A removable waste tank works under up to 15 kPa of vacuum and must not leak or smell when carried. This job is the seal between tank and lid.

Plan: two half rounds with a 30 mm straight between them; radii are from the half rounds' centres. The tank's flat rim runs from radius 89 to 100. Clipped down, the lid's flat underside stands 2.7 mm above it. The lid's skirt is at radius 100.1 there, and small hooks on the skirt reach in to radius 99.4 below the seal. Above the hooks the lid has slots, outward of radius 98.2, which the seal must not rely on.

The seal has to stay in the lid when the lid comes off, and be replaceable without tools. It meets urine, stool and household cleaners. Volume is 500 a year.

Clips and hooks close a wide lid, so the seal must be soft: a hard ring would need more force than a thumb can give. I use closed-cell foam, which does not soak up liquid. It is 4 mm thick and is squeezed to the 2.7 mm gap, by a third, which takes up unevenness in both mouldings.

The ring runs from radius 93 to 101. Between 93 and the slots at 98.2 it has 5 mm of unbroken sealing width. Its outer edge is 0.9 mm larger than the skirt, so it springs outward, sits behind the hooks and stays in the lid. A finger pulls it out.

It is flat with a plain outline, so a steel-rule die cuts it from sheet. At 500 a year a moulded profile would not repay its tool.

The model, in build123d:

```python
"""Tank gasket."""

import math
from build123d import *

CUT = Mode.SUBTRACT


def tan(degrees):
    return math.tan(math.radians(degrees))


def outline(corners, grow=0.0):
    """A closed outline through corners (x, y) or (x, y, radius), moved outward by grow."""
    points = [Vector(c[0], c[1]) for c in corners]
    hand = math.copysign(1, sum(a.X * b.Y - b.X * a.Y for a, b in zip(points, points[1:] + points[:1])))
    bends = []
    for k, point in enumerate(points):
        before, after = (point - points[k - 1]).normalized(), (points[(k + 1) % len(points)] - point).normalized()
        turn = math.atan2(before.cross(after).Z, before.dot(after))
        out = Vector(before.Y + after.Y, -before.X - after.X).normalized() * hand
        point += out * (grow / math.cos(turn / 2))
        convex = math.copysign(1, turn * hand)
        radius = max(corners[k][2] + grow * convex, 0.3) if len(corners[k]) > 2 and corners[k][2] else 0
        leg = radius * math.tan(abs(turn) / 2)
        bends.append((point - before * leg, point - out * (convex * radius * (1 / math.cos(turn / 2) - 1)), point + after * leg))
    edges = []
    for (start, middle, end), following in zip(bends, bends[1:] + bends[:1]):
        if (end - start).length > 1e-6:
            edges.append(Edge.make_three_point_arc(start, middle, end))
        if (following[0] - end).length > 1e-6:
            edges.append(Edge.make_line(end, following[0]))
    return Wire(edges)


def rect(x0, x1, y0, y1, radius=0):
    return [(x0, y0, radius), (x1, y0, radius), (x1, y1, radius), (x0, y1, radius)]


def centred(x, y, length, width, radius=0):
    return rect(x - length / 2, x + length / 2, y - width / 2, y + width / 2, radius)


def prism(corners, h0, h1, draft=0.0, grow=0.0, on=Plane.XY):
    """An outline extruded from height h0 to h1 over a plane; it narrows toward h1 by the draft."""
    first = on.offset(h0) * outline(corners, grow)
    if not draft:
        return Solid.extrude(Face(first), on.z_dir * (h1 - h0))
    return Solid.make_loft([first, on.offset(h1) * outline(corners, grow - abs(h1 - h0) * tan(draft))], ruled=True)


def pad(corners, h0, h1, draft=0.0, grow=0.0, on=Plane.XY):
    add(prism(corners, h0, h1, draft, grow, on))


def pocket(corners, h0, h1, draft=0.0, grow=0.0, on=Plane.XY):
    add(prism(corners, h0, h1, draft, grow, on), mode=CUT)


WASTE_AT = (243, 56)
WASTE_STRAIGHT = 30


def oblong(d, at=WASTE_AT):
    """The plan of the waste tank and of what fits it."""
    return centred(*at, d, d + WASTE_STRAIGHT, d / 2)


POT_FLANGE = 8
TANK_D = 184
GASKET_T = 4


def gasket_sizes(d):
    return d + 2 * POT_FLANGE + 2, d + 2 * POT_FLANGE - 14


outer, inner = gasket_sizes(TANK_D)
with BuildPart() as gasket:
    pad(oblong(outer, (0, 0)), 0, GASKET_T)
    pocket(oblong(inner, (0, 0)), 0, GASKET_T)

result = gasket.part
```
